- The open-topped box of a toy drone's slide-in battery. A lid is cemented on 12.45 above its base.
- Datum: front face y = 0, y aft, z = 0 on the bay's runners, in mm.
- Bay: 33.7 wide, narrowing to 33.3 at the front, 102 long. It is entered from the rear, by feel.
- The bay's floor, top at z = -0.15 and 1.2 thick, has a window 13 wide with its rear edge at y = 94.4. The box must lock there and release by finger from below.
- Contents: a soft cell 30.5 x 62 x 10 of 37 g; a charger board 24 x 20.3 x 0.8 at the rear with a charging port for a plug of 10.6 x 8.5; a socket 10 x 6 x 6 at the front with side flanges 13.2 across. It plugs onto the bay's two contact blades, 5 apart and centred at z = 9.45.
- The user's fingers reach only the rear corners, where the bay's sides are cut away aft of y = 89, up to z = 12.75.
- 20 g crash with the cell moving forward.
- 100,000 a year.

The cell is 30.5 mm wide in a 33.3 mm bay, so walls are 1.15 mm and the box 33.2 mm wide. ABS moulds thinly and takes cement.

In a crash the cell pushes forward with 0.037 x 9.81 x 20 = 7.3 N. A bulkhead as high as the cell takes this over nearly its whole face, so no edge cuts the pouch. A slot beyond it traps the socket's flanges against plugging forces.

The latch is a tongue cut in the floor, 14 mm long and 11 mm wide. Its barb hooks 0.9 mm into the window. Lifting it takes about 3 N. A rib on the tongue, 13 mm from its root, meets the charger board after 1.4 mm, which limits strain to 1.5 x 1.15 x 1.4 / 13² = 1.4 %.

A 1 mm chamfer under the nose finds the bay, and three ribs on each rear flank give the fingers grip. Notches for socket and port open at the rim, so the mould needs no slides.

CAD program (FreeCAD, mm):

```python
"""Battery case, drawn where it sits in the drone: y forward, front face at y = 34, base on the runners at z = 16.15."""

import math

import FreeCAD as App
import Part
from FreeCAD import Vector

WALL, STOUT_WALL = 1.0, 1.2  # the stout one round the slot for the socket's flanges
RIB_DRAFT = math.tan(math.radians(0.7))
SLOT = 1.0  # round a tongue that bends
GLUE_GAP = 0.1
PACK_HALF = 16.6
PACK_FRONT = 34
PACK_BOTTOM = 16.15
PACK_RIM = 28.6
PACK_WALL = 1.15
PACK_LEAD_IN = 1
PACK_FLOOR = PACK_BOTTOM + PACK_WALL
PACK = [(PACK_HALF, PACK_FRONT, 1.5), (PACK_HALF, -65.8, 1.5), (0, -68.5, 70)]
GRIP_RIBS, GRIP_RIB = [(-57.5, 0.7), (-60.5, 0.7), (-63.5, 1.6)], 1.1  # y, and how far each stands out
CELL, CELL_Y, CELL_PLAY, CELL_LEAD_X = (30.5, 62, 10), -9, 0.5, 11  # 103060 pouch at its largest, with its protection circuit
CELL_BACK, CELL_FRONT = CELL_Y - CELL[1] / 2, CELL_Y + CELL[1] / 2
CONTACT_HALF = 5
CONTACT_HIGH = 6
CONTACT_DEEP = 6
CONTACT_Z = PACK_RIM - CONTACT_HIGH
CONTACT_FLANGE = (6.6, 1.4, 2.6)
LATCH_HALF = 5.5
LATCH_ROOT = -46
LATCH_TIP = -60
BARB = 1.05
BARB_LONG = 5
CHARGER_HALF = 12
CHARGER_Y = (-65.3, -45)
CHARGER_Z = 21.5
CHARGER_THICK = 0.8
USB_HALF = 5.5
USB_BOTTOM = 19.2
LATCH_STOP_GAP = 1.4


def both(half):
    """A whole outline from its right half."""
    return [*half, *[(-x, *rest) for x, *rest in reversed(half) if x]]


def rect(x0, x1, y0, y1, r=0):
    return [(x0, y0, r), (x1, y0, r), (x1, y1, r), (x0, y1, r)]


def outline(corners, z, inset):
    """The closed line through rounded corners, moved in by inset, at height z."""
    if sum(a[0] * b[1] - b[0] * a[1] for a, b in zip(corners, [*corners[1:], corners[0]])) < 0:
        corners = corners[::-1]
    points = [Vector(c[0], c[1], z) for c in corners]
    ways = [(q - p).normalize() for p, q in zip(points, [*points[1:], points[0]])]
    bends = []
    for k, (point, corner) in enumerate(zip(points, corners)):
        a, b = ways[k - 1], ways[k]
        turn = math.atan2(a.cross(b).z, a.dot(b))
        point = point + Vector(-a.y - b.y, a.x + b.x, 0) * (inset / (1 + a.dot(b)))
        if corner[2]:
            r = max(corner[2] - inset * math.copysign(1, turn), 0.2)
            run, rise = r * math.tan(abs(turn) / 2), r / math.cos(turn / 2) - r
            bends.append([point - a * run, point + (b - a).normalize() * rise, point + b * run])
        else:
            bends.append([point])
    edges = []
    for bend, after in zip(bends, [*bends[1:], bends[0]]):
        if len(bend) == 3:
            edges.append(Part.Arc(*bend).toShape())
        edges.append(Part.LineSegment(bend[-1], after[0]).toShape())
    return Part.Wire(edges)


def tiers(corners, *levels):
    """A straight loft through one outline at several (height, inset)."""
    return Part.makeLoft([outline(corners, *level) for level in levels], True, True)


def pad(corners, root, tip, draft=RIB_DRAFT):
    """A rib, wall or pocket: its outline at the tip, wider at the root by the draft."""
    return tiers(corners, (root, -draft * abs(tip - root)), (tip, 0))


def across(points, x0, x1):
    """A side outline (y, z) drawn out from x0 to x1."""
    wire = Part.makePolygon([Vector(x0, y, z) for y, z in [*points, points[0]]])
    return Part.Face(wire).extrude(Vector(x1 - x0, 0, 0))


def pack_notches():
    """For the socket in front and the charging port behind."""
    socket = pad(rect(-CONTACT_HALF - GLUE_GAP, CONTACT_HALF + GLUE_GAP, PACK_FRONT - CONTACT_DEEP, PACK_FRONT + 5), PACK_RIM + 1, CONTACT_Z)
    port = pad(rect(-USB_HALF, USB_HALF, -75, CHARGER_Y[0] + 0.5), PACK_RIM + 1, USB_BOTTOM)
    return socket.fuse(port)


def pack_skin(wall):
    """The case with the lead-in under its nose, or the room that a wall leaves in it."""
    lean = RIB_DRAFT * (PACK_RIM - PACK_BOTTOM)
    y = PACK_FRONT - lean - PACK_LEAD_IN - wall * math.sqrt(2)
    skin = tiers(both(PACK), (PACK_RIM + wall, wall), (PACK_BOTTOM + wall, wall + lean))
    return skin.cut(across([(y, PACK_BOTTOM), (y + 5, PACK_BOTTOM + 5), (y + 5, PACK_BOTTOM)], -20, 20))


root, inside = PACK_FLOOR - 0.5, PACK_HALF - 0.7
flange, flange_front, flange_back = CONTACT_FLANGE[0], PACK_FRONT - CONTACT_FLANGE[1], PACK_FRONT - CONTACT_FLANGE[2]
part = pack_skin(0).cut(pack_skin(PACK_WALL))

# A rib behind the cell, and a bulkhead that takes its whole face in a crash, with ways for its leads
part = part.fuse(pad(rect(-inside, inside, CELL_BACK - CELL_PLAY - WALL, CELL_BACK - CELL_PLAY), root, PACK_FLOOR + 3))
part = part.fuse(pad(rect(-inside, inside, CELL_FRONT + CELL_PLAY, CELL_FRONT + CELL_PLAY + WALL), root, PACK_FLOOR + CELL[2]))
for x in (CELL_LEAD_X, -CELL_LEAD_X):
    part = part.cut(pad(rect(x - 1.3, x + 1.3, CELL_FRONT, CELL_FRONT + 3), PACK_RIM, CONTACT_Z + 1.8))

# A slot that traps the socket's flanges, tied to the bulkhead by the ribs on which the socket sits
part = part.fuse(pad(rect(-flange - STOUT_WALL, flange + STOUT_WALL, flange_back - STOUT_WALL, PACK_FRONT - 0.8), PACK_FLOOR - 0.2, PACK_RIM))
part = part.cut(pad(rect(-flange, flange, flange_back, flange_front), PACK_RIM, PACK_FLOOR + 1))
for side in (1, -1):
    part = part.fuse(pad(rect(side * 3.5, side * (3.5 + WALL), CELL_FRONT + WALL, flange_back - WALL / 2), root, CONTACT_Z))
    part = part.fuse(pad(rect(side * (CHARGER_HALF - 1), side * (CHARGER_HALF + 1.1), CHARGER_Y[0] + 2, CHARGER_Y[1] + 1.1), root, CHARGER_Z + CHARGER_THICK))
    for y, out in GRIP_RIBS:
        part = part.fuse(pad(rect(side * (PACK_HALF - 0.5), side * (PACK_HALF + out), y - GRIP_RIB / 2, y + GRIP_RIB / 2, 0.3), PACK_RIM, PACK_FLOOR))
part = part.cut(pad(rect(-CHARGER_HALF - 0.1, CHARGER_HALF + 0.1, CHARGER_Y[0], CHARGER_Y[1] + 0.1), PACK_RIM, CHARGER_Z, 0))
part = part.cut(pack_notches())

# The latch: a tongue in the floor, whose barb is pressed up through the window in the belly
window, tongue = [
    Part.makeBox(2 * (LATCH_HALF + grow), LATCH_ROOT - LATCH_TIP + grow, PACK_WALL, Vector(-LATCH_HALF - grow, LATCH_TIP - grow, PACK_BOTTOM))
    for grow in (SLOT, 0)
]
part = part.cut(window.cut(tongue))
part = part.fuse(across([(LATCH_TIP, PACK_BOTTOM), (LATCH_TIP, PACK_BOTTOM - BARB), (LATCH_TIP + 2, PACK_BOTTOM - BARB), (LATCH_TIP + BARB_LONG, PACK_BOTTOM)], -LATCH_HALF, LATCH_HALF))
part = part.fuse(pad(rect(1 - LATCH_HALF, LATCH_HALF - 1, LATCH_TIP + 0.5, LATCH_TIP + 1.5), root, CHARGER_Z - LATCH_STOP_GAP))  # meets the charger board before the tongue is overbent

result = part.removeSplitter()
Part.show(result)
```
